The lift column of our robot station rides on a ball screw, and this part joins the two. The column is a steel box, 180 square with 5 mm walls and 10 mm outer corners, and the screw runs up its axis. The part closes the column's lower end for good.

The ball nut comes up from below. Its body is 50 in diameter and stands 78 up from its flange. Its flange is 80 across, 12 thick, with six 9 mm holes on a 65 circle at 0, 45, 135, 180, 225 and 315°. The nut must sit square to the column, and we need to shift it slightly to line it up with the screw. Two 12 mm ribs, centred 74 to each side of the axis, get welded to the underside along one edge. The column hangs with 1.8 kN, and the drive can push with 6 kN. 300 a year.

The load passes from the nut's flange into four column walls, so a flat plate with the column's own outline does the job: 180 square, 10 mm corners, S235 like the column. It's laser-cut and welded on all round.

Welding pulls it out of flat, and the nut has to sit square. So 0.5 mm is ground off the seat afterwards, which leaves 14.5.

The six M8 holes are tapped after welding too. An M8 × 25 screw through the 12 mm flange goes 13 into the plate, 1.6 diameters, without standing proud inside.

The centre hole is 50.6, so the nut can move 0.3 any way to find the screw before it's tightened.

At 6 kN the weakest section runs through the centre hole and two screw holes. There the stress is about 3,000 × 45 / (113 × 14.5² / 6) = 34 MPa.

CAD program (build123d, mm):

```python
"""Nut plate."""

import math
from types import SimpleNamespace as Sizes
from build123d import *

DOWN = (Align.CENTER, Align.CENTER, Align.MAX)
CUT = Mode.SUBTRACT
FOOT_Z = 1290
COLUMN = Sizes(side=180, wall=5, corner=10, z=475, cap_t=20, nut_t=14.5, hole=90, gland_z=600, earth=(64, 560))
ARM_PLATE = Sizes(wide=250, front=-125, rear=215, t=20, m=10, channel=26, channel_deep=13, channel_end=165)
COLUMN.long = FOOT_Z - ARM_PLATE.t - COLUMN.cap_t - COLUMN.z
SCREW = Sizes(d=32, lead=10, top=1155, shoulder=426, journal=25, end_d=19, end=256, nut_d=50, nut_l=90, flange_d=80, flange_t=12, pcd=65)  # DIN 69051


def polar(pcd, n, start=0.0):
    """Points evenly spaced round a circle."""
    return [(pcd / 2 * math.cos(a), pcd / 2 * math.sin(a)) for a in (math.radians(start + 360 * k / n) for k in range(n))]


def level(z):
    """The plane at height z, seen from above."""
    return Plane.XY.offset(z)


def holes(plane, points, d, depth):
    """Drills into the part at hand, down from the plane."""
    with Locations(*[plane.location * Pos(*p) for p in points]):
        Cylinder(d / 2, depth, align=DOWN, mode=CUT)


def plate_with(outline, t, *drilled):
    """A flat piece on z = 0. Each of drilled is (points, diameter)."""
    with BuildPart() as plate:
        extrude(outline, t, dir=(0, 0, 1))
        for points, d in drilled:
            holes(level(t), points, d, t)
    return plate.part


def panel(x0, x1, y0, y1, corner=0):
    """A rectangle by its edges, with round corners."""
    with BuildSketch(mode=Mode.PRIVATE) as outline:
        with Locations(((x0 + x1) / 2, (y0 + y1) / 2)):
            RectangleRounded(x1 - x0, y1 - y0, corner) if corner else Rectangle(x1 - x0, y1 - y0)
    return outline.sketch.face()


def centred(wide, deep, corner=0):
    return panel(-wide / 2, wide / 2, -deep / 2, deep / 2, corner)


def nut_points():
    return [polar(SCREW.pcd, 1, a)[0] for a in (0, 45, 135, 180, 225, 315)]


t = COLUMN.nut_t

result = plate_with(centred(COLUMN.side, COLUMN.side, COLUMN.corner), t, ([(0, 0)], SCREW.nut_d + 0.6), (nut_points(), 8))
```
